This is the front wall of a weatherproof electronics box on a field robot; two are built a year. It closes a U-shaped tub of 2 mm aluminium sheet and is welded into it.

Measure from the middle of the tub's floor, on its inner face. The tub is 326 mm wide inside, with 4 mm radii at the bottom, and its walls rise 205 mm.

A removable connector panel, 300 × 156 mm, covers the front from 8 to 164 mm up. Its four M5 screws stand at ±142 mm, 16 and 156 mm up. The backs of its plugs and glands fill the area within ±128 mm, from 38 to 147 mm up, and must pass through the wall.

The lid is held by four M5 screws, two of them in this wall at ±120 mm, 20 mm behind its outer face. A foam seal 10 mm wide needs a flat landing along the top. Both sets of screws are undone in service, from outside.

The wall must weld to an aluminium tub, so it is 2 mm aluminium 5052-H32 too, laser cut with a single bend.

It is 326 mm wide to fit between the tub's walls. The lower corners have a 4.5 mm radius, which follows the bends of the tub. The window is 264 × 128 mm. It clears the plugs and glands, which reach 128 mm from the middle, and leaves an 18 mm lap behind the panel at the sides and bottom and 10 mm at the top. Bare metal on metal would not make this lap weatherproof: rain that runs down the wall would creep behind the panel and into the box. The panel is therefore bedded on butyl sealing tape, 10 mm wide and 1 mm thick, in a closed ring through which its four screws pass. The tape takes up the whole lap at the top, and is renewed whenever the panel comes off. The panel's 2 mm, the tape's 1 mm, the wall's 2 mm and the 2 mm body of the nut make 7 mm, so M5 × 8 screws reach through.

The top edge folds inward by 30 mm. This flange stiffens the edge, gives the lid's foam a flat landing and carries the two lid screws 20 mm behind the face.

Two millimetres of aluminium hold too little thread for screws that are undone often. All six places are therefore 6.4 mm holes for pressed-in M5 nuts, fitted before the wall is welded in.

The part in OpenSCAD (millimetres):

```openscad
// Box front, drawn in the robot's frame: the tub's middle is x = 0, its floor's inner face z = 504;
// the wall's outer face is y = -690 and looks toward -y.

$fn = 96;

CLINCH_HOLE = 6.4;
SHEET = 3;
BEND_R = 4;
FLANGE = 30;
FLANGE_HOLE = 20;
HULL_TOP = 499;
BAR_SCREW_X = 120;
DECK_Z = HULL_TOP + SHEET;
BOX_X = 165;
BOX_Y = -690;
BOX_TOP = 709;
BOX_SHEET = 2;
PATCH_X = 150;
PATCH_Z = [512, 668];
PATCH_LAP = 18;  // 8 less at the top, which leaves the width of the sealing tape
SIDES = [1, -1];
window = true;

half = BOX_X - BOX_SHEET;
low = DECK_Z + BOX_SHEET;
top = BOX_TOP - BOX_SHEET - BEND_R;

// Upright across the vehicle; its normal looks forward.
module end_plane(y) {
    translate([0, y, 0]) rotate([90, 0, 0]) children();
}

module span(u0, u1, v0, v1, radius) {
    translate([u0 + radius, v0 + radius])
        offset(r = radius)
            square([u1 - u0 - 2 * radius, v1 - v0 - 2 * radius]);
}

// The wall's flat face, its lower corners rounded.
module web() {
    r = BEND_R + 0.5;
    hull() {
        for (s = SIDES) translate([s * (half - r), low + r]) circle(r);
        translate([-half, top - 1]) square([2 * half, 1]);
    }
}

// Section of a square bend: x runs inward from the sheet's outer face, y up from the bend's start.
// reach is its outer height.
module flange(reach, t, radius) {
    outer = radius + t;
    intersection() {
        translate([outer, 0]) difference() {
            circle(outer);
            circle(radius);
        }
        square(outer);
    }
    translate([outer, radius]) square([reach - outer, t]);
}

// The room of a hole, to be subtracted.
module drill(d, deep = 8) {
    cylinder(d = d, h = 2 * deep, center = true);
}

difference() {
    union() {
        end_plane(BOX_Y + BOX_SHEET)
            linear_extrude(BOX_SHEET)
                difference() {
                    web();
                    if (window)
                        span(PATCH_LAP - PATCH_X, PATCH_X - PATCH_LAP,
                             PATCH_Z[0] + PATCH_LAP, PATCH_Z[1] - PATCH_LAP + 8, 6);
                }
        translate([-half, BOX_Y, top])
            rotate([90, 0, 90])
                linear_extrude(2 * half)
                    flange(FLANGE, BOX_SHEET, BEND_R);
    }

    for (s = SIDES)
        translate([s * BAR_SCREW_X, BOX_Y + FLANGE_HOLE, BOX_TOP + BOX_SHEET])
            drill(CLINCH_HOLE);

    if (window)
        end_plane(BOX_Y - BOX_SHEET)
            for (s = SIDES, z = [PATCH_Z[0] + 8, PATCH_Z[1] - 8])
                translate([s * (PATCH_X - 8), z, 0])
                    drill(CLINCH_HOLE);
}
```
